Where the front pane of a clear plastic machine guard meets each side wing, two M3 screws pass through the 8 mm pane only 4 mm from its end, into the wing's 8 mm edge, and this piece lies under their heads to stop the plastic cracking. The screws are 75 mm apart, and the joint runs on 14 mm beyond them above and below. Hands brush the outside when racks are loaded. A machine has two such corners: 400 pieces a year.

A screw head alone would press on a small ring of plastic right beside the edge. A metal strip along the whole joint spreads that force, so I use a flat bar of 10 × 4 mm, 103 mm long. It is 1 mm wider than the wing's edge on either side.

The heads are countersunk, because hands pass here. An M3 head is 6.7 mm across, which leaves 1.6 mm of bar at each side. The sink is about 1.7 mm deep, so 2.3 mm of full section remains under it.

The bar is sawn from stock and drilled in a jig. Nothing is milled. Tumbling rounds the sawn ends before anodising. The strip is symmetrical, so one piece serves both corners.

The model, in FreeCAD:

```python
"""Corner strip."""

import FreeCAD as App
import Part
from FreeCAD import Vector

BACK = Vector(0, 1, 0)
CLEAR = {3: 3.4, 4: 4.5, 5: 5.5, 6: 6.6}
SINK = 2.24  # ISO 10642 head over thread
SHIELD_Z = (416, 519)
CORNER_SCREWS_Z = (430, 505)
CORNER_W = 10
CORNER_T = 4


def both(half):
    return -half, half


def block(x, y, z):
    return Part.makeBox(x[1] - x[0], y[1] - y[0], z[1] - z[0], Vector(x[0], y[0], z[0]))


def holes(spots, way, d, depth):
    return [Part.makeCylinder(d / 2, depth, p, way) for p in spots]


def lead_in(spots, way, d, mouth):
    return [Part.makeCone(mouth / 2, d / 2, (mouth - d) / 2, p, way) for p in spots]


def countersunk(spots, way, d, depth):
    return holes(spots, way, CLEAR[d], depth) + lead_in(spots, way, CLEAR[d], SINK * d)


strip = block(both(CORNER_W / 2), (-CORNER_T, 0), SHIELD_Z)
for tool in countersunk([Vector(0, -CORNER_T, z) for z in CORNER_SCREWS_Z], BACK, 3, CORNER_T):
    strip = strip.cut(tool)

result = strip.removeSplitter()
Part.show(result)
```
